Design one cap that closes either end of a 60 x 60 aluminium guide beam. Heights are from the beam's base.

The beam offers M4 threads at ±23.5, heights 12 and 52; two 4 mm H7 holes, 5 deep, at ±23.5, height 5; and a top opening 28 wide.

A steel strip, 37 wide and 0.1 thick, arrives with its underside at 59.5 and ends 7.8 outside the end face. A 44 x 11 x 3 clamp plate, centred 3 outside the end face, holds it with M3 screws at ±10. The beam's top is milled down to 59.5 round the plate. At one end the strip has 3.4 holes and is gripped; at the other it has 7.2 holes and must slide 0.9 each way.

A rubber buffer sits at height 42: head 10.5 across at its shoulder, tapering to 8.5 at its tip, and 5 high, shoulder 3 inside the beam, stem for an 8 mm hole, 6 long. After 1.2 of squeeze the slide must meet metal, at creep speed.

Add an M5 air port. Stay off the mounting surface. 6000 a year.

Six thousand caps with bosses, ribs and a tongue suit die casting in A380, milled on the mating side and painted. The cap is 12 mm thick, cored to 3 mm walls with 2.5 mm ribs, and starts 0.5 mm above the base.

Two milled pilots, 3.95 mm across and 3 mm long, set its height, so the strip's seat comes level at 59.5 without adjustment. Round each M3 thread stands a pad 5.4 mm across and 0.2 mm high. At the gripped end the strip lies on the pads. At the other its 7.2 mm holes lie round them, which leaves (7.2 − 5.4) / 2 = 0.9 mm each way and 0.1 mm of height to slide in. One cap therefore does both jobs.

The buffer's cup is 12 mm wide and 3.8 mm deep, so the 5 mm head stands 1.2 mm proud and the rim becomes the hard stop. A tongue 27.2 mm wide at its root shuts the beam's opening under the clamp.

CAD program (build123d, mm):

```python
"""End cap."""

from functools import cache
from build123d import *

END_ROOM = 49  # slide centre to profile end, at either stop
WIDTH = 60
HEIGHT = 60
STOCK = 0.3  # left on cast faces that are milled
LEAD_IN = 0.4
SHOULDER_R = 4
OPENING_Y = 14
PORT_Y, PORT_Z = 23.5, (12, 52)  # the beam's M4 threads for the cap's screws
PILOT_D, PILOT_PLAY, PILOT_L, PILOT_Z = 4, 0.05, 3, 5  # two pilots of each cap stand in H7 holes
STRIP_Z = HEIGHT - 0.5
STEP_H = 0.2
CAP_T, CAP_LOW, CAP_TOP = 12, 0.5, 63
CAP_WALL, CAP_RIB, CAP_RIB_H, CAP_RIB_Z = 3, 2.5, 4, 28
CAP_BORE, CAP_BORE_DEPTH, CAP_BOSS, CAP_HOLE = 9, 5, 12, 4.8
AIR_Z, AIR_BOSS, AIR_LENGTH = 18, 10, 8
TONGUE_Y, TONGUE_Z = OPENING_Y - 0.4, 54  # shuts the opening under the clamp
CLAMP_L = 44
CLAMP_W = 11
CLAMP_R = 3
CLAMP_X, CLAMP_SCREW_Y, CLAMP_PLAY = -3, 10, 0.4
CLAMP_Z, CLAMP_PAD = STRIP_Z + STEP_H, 5.4  # a clamp stands on two round pads
BUFFER_X = 3
BUFFER_Z = 42
BUFFER_BOSS = 16
BUFFER_CUP = 12
BUFFER_SEAT = 8
BUFFER_SEAT_DEPTH = 7
OVERRUN = 1.2  # the buffer gives so much; then the slide's casting meets the rim of its cup, with the slide's upper end still 1 off the clamp
OUTER_DRAFT, INNER_DRAFT, PIN_DRAFT = 1.5, 2.5, 3.5
ROOT_R = 0.8
NOSE_X = 41
STOP_X = END_ROOM - NOSE_X - OVERRUN
SIDES = (1, -1)
PORTS = [(s * PORT_Y, z) for s in SIDES for z in PORT_Z]
PILOTS = [(s * PORT_Y, PILOT_Z) for s in SIDES]


def rounded_polygon(corners):
    """A sketch through corners (u, v, radius)."""
    with BuildSketch() as sketch:
        with BuildLine():
            Polyline([c[:2] for c in corners], close=True)
        make_face()
        for u, v, radius in corners:
            if radius:
                fillet(sketch.vertices().sort_by_distance((u, v, 0))[0], radius)
    return sketch.sketch if sketch.face().normal_at().Z > 0 else Sketch([-sketch.face()])


def mirrored(corners, left=None):
    """The corners of a right half, followed by those of the left, which is the same unless it is given."""
    return corners + [(-u, v, r) for u, v, r in reversed(left or corners)]


def across(x, way=1):
    """The plane across the axis at x, seen as (y, z); its normal points along way."""
    return Plane((x, 0, 0), x_dir=(0, way, 0), z_dir=(way, 0, 0))


def clamp_room():
    """The plan of the room round a strip clamp, in the cap and in the rims of the profile."""
    with BuildSketch() as room:
        with Locations((CLAMP_X, 0)):
            RectangleRounded(CLAMP_W + 2 * CLAMP_PLAY, CLAMP_L + 2 * CLAMP_PLAY, CLAMP_R + CLAMP_PLAY)
    return room.sketch


@cache
def cap_blank():
    """The outside of the end cap as cast; its inner face is at x = 0 once it is milled."""
    outline = rounded_polygon(mirrored([(WIDTH / 2, CAP_LOW, 2), (WIDTH / 2, CAP_TOP, SHOULDER_R)]))
    with BuildPart() as blank:
        with BuildSketch(across(STOCK, -1)):
            add(outline)
        extrude(amount=CAP_T + STOCK, taper=OUTER_DRAFT)
        fillet(blank.faces().sort_by(Axis.X)[0].edges(), 1.5)
        with BuildSketch(across(-CAP_T)):
            with Locations(PORTS):
                Circle(CAP_BORE / 2)
        extrude(amount=CAP_BORE_DEPTH, taper=PIN_DRAFT + 1, mode=Mode.SUBTRACT)
        fillet(blank.edges(Select.LAST).group_by(Axis.X)[-1], 0.5)
    return blank.part


def cap_casting():
    """The end cap as it leaves the die: a ribbed shell, with a tongue and two pilots that enter the profile."""
    floor = CAP_WALL - CAP_T
    wall_y, boss_y, boss = WIDTH / 2 - CAP_WALL, PORT_Y - CAP_BOSS / 2, CAP_BOSS / 2
    low, top = CAP_LOW + CAP_WALL, CLAMP_Z - CAP_WALL
    hollow = rounded_polygon(mirrored([
        (boss_y, low, 1.5), (boss_y, PORT_Z[0] + boss, 5), (wall_y, PORT_Z[0] + boss, 1.5), (wall_y, PORT_Z[1] - boss, 1.5),
        (boss_y, PORT_Z[1] - boss, 5), (boss_y, top, 1), (TONGUE_Y, top, 1), (TONGUE_Y, TONGUE_Z, 1)]))
    with BuildPart() as cap:
        add(cap_blank())
        with BuildSketch(across(STOCK, -1)):
            add(hollow)
        extrude(amount=STOCK - floor, taper=PIN_DRAFT, mode=Mode.SUBTRACT)
        # Bosses for the buffer and the air port, tied to the walls by ribs
        for z, d, end in ((BUFFER_Z, BUFFER_BOSS + 0.6, STOP_X + STOCK), (AIR_Z, AIR_BOSS, AIR_LENGTH - CAP_T)):
            with BuildSketch(across(floor)):
                with Locations((0, z)):
                    Circle(d / 2 + 0.4)
            extrude(amount=end - floor, taper=INNER_DRAFT)
        for size, z in (((CAP_RIB, TONGUE_Z), TONGUE_Z / 2 + 2), ((WIDTH - CAP_WALL, CAP_RIB), CAP_RIB_Z)):
            with BuildSketch(across(floor)):
                with Locations((0, z)):
                    Rectangle(*size)
            extrude(amount=CAP_RIB_H, taper=PIN_DRAFT)
        fillet(cap.faces().filter_by(Axis.X).filter_by_position(Axis.X, floor - 0.01, floor + 0.01).edges(), ROOT_R)
        # Tongue and pilots
        with BuildSketch(across(STOCK)):
            with Locations((0, (TONGUE_Z + HEIGHT + 1) / 2)):
                RectangleRounded(2 * TONGUE_Y, HEIGHT + 1 - TONGUE_Z, 1)
        extrude(amount=CLAMP_X + CLAMP_W / 2 - STOCK, taper=PIN_DRAFT)
        with BuildSketch(across(STOCK)):
            with Locations(PILOTS):
                Circle(PILOT_D / 2 + STOCK + 0.2)
        extrude(amount=PILOT_L - STOCK, taper=PIN_DRAFT + 1)
        # The clamp's seat and the holes are cored small
        with BuildSketch(across(CLAMP_X + CLAMP_W / 2, -1)):
            with Locations((0, CLAMP_Z + STOCK + 4)):
                RectangleRounded(CLAMP_L - 2, 8, 1)
        extrude(amount=CLAMP_W - 0.5, taper=INNER_DRAFT, mode=Mode.SUBTRACT)
        fillet(cap.edges(Select.LAST).group_by(Axis.X)[0].filter_by(lambda e: e.center().Z < CAP_TOP - 0.5), 0.5)
        for places, d, mouth, bottom in ((PORTS, CAP_HOLE, STOCK, CAP_BORE_DEPTH - CAP_T), ([(0, BUFFER_Z)], BUFFER_CUP, STOP_X + STOCK, BUFFER_X + STOCK),
                                         ([(0, BUFFER_Z)], BUFFER_SEAT, BUFFER_X + STOCK, floor + 1)):
            with BuildSketch(across(mouth, -1)):
                with Locations(places):
                    Circle(d / 2 - STOCK)
            extrude(amount=mouth - bottom, taper=PIN_DRAFT + 0.5, mode=Mode.SUBTRACT)
            if d > CAP_HOLE:
                fillet(cap.edges(Select.LAST).filter_by(GeomType.CIRCLE).sort_by(Axis.X)[0], ROOT_R)
        with BuildSketch(across(AIR_LENGTH - CAP_T, -1)):
            with Locations((0, AIR_Z)):
                Circle(1.9)
        extrude(amount=AIR_LENGTH, taper=PIN_DRAFT + 0.5, mode=Mode.SUBTRACT)
    return cap.part


casting, room = cap_casting(), clamp_room()
with BuildPart() as cap:
    add(casting)
    # The inner face is milled round tongue, pilots and boss
    with BuildSketch(across(0)):
        Rectangle(3 * WIDTH, 3 * HEIGHT)
        with Locations((0, TONGUE_Z)):
            RectangleRounded(2 * TONGUE_Y, HEIGHT, 1, align=(Align.CENTER, Align.MIN), mode=Mode.SUBTRACT)
        with Locations((0, BUFFER_Z)):
            Circle(BUFFER_BOSS / 2 + 1, mode=Mode.SUBTRACT)
    extrude(amount=PILOT_L, mode=Mode.SUBTRACT)
    with BuildSketch(across(0)):
        with Locations(PILOTS):
            Circle((PILOT_D - PILOT_PLAY) / 2)
    extrude(amount=PILOT_L)
    chamfer(cap.edges(Select.LAST).filter_by(GeomType.CIRCLE).group_by(Axis.X)[-1], LEAD_IN)
    split(bisect_by=across(STOP_X), keep=Keep.BOTTOM)
    # The clamp's seat lies level with the recess of the profile, and has a pad round each thread
    with BuildSketch(Plane.XY.offset(STRIP_Z)):
        add(room)
        with Locations((CLAMP_X, 0)):
            Rectangle(CLAMP_W, CLAMP_L + 2 * CLAMP_PLAY, align=(Align.MIN, Align.CENTER))
    extrude(amount=CAP_TOP - STRIP_Z, mode=Mode.SUBTRACT)
    with Locations([(CLAMP_X, s * CLAMP_SCREW_Y, CLAMP_Z) for s in SIDES]):
        Cylinder(CLAMP_PAD / 2, STEP_H, align=(Align.CENTER, Align.CENTER, Align.MAX))
        Hole(1.5, CLAMP_Z - TONGUE_Z + 1)  # M3
    with Locations(across(0)):
        with Locations(PORTS):
            Hole(CAP_HOLE / 2, CAP_T)
        with Locations((0, AIR_Z)):
            Hole(2.5, CAP_T)  # M5
        with Locations((0, BUFFER_Z, STOP_X)):
            Hole(BUFFER_CUP / 2, STOP_X - BUFFER_X)
        with Locations((0, BUFFER_Z, BUFFER_X)):
            CounterSinkHole(BUFFER_SEAT / 2, BUFFER_SEAT / 2 + LEAD_IN, BUFFER_SEAT_DEPTH, 90)

result = cap.part
```
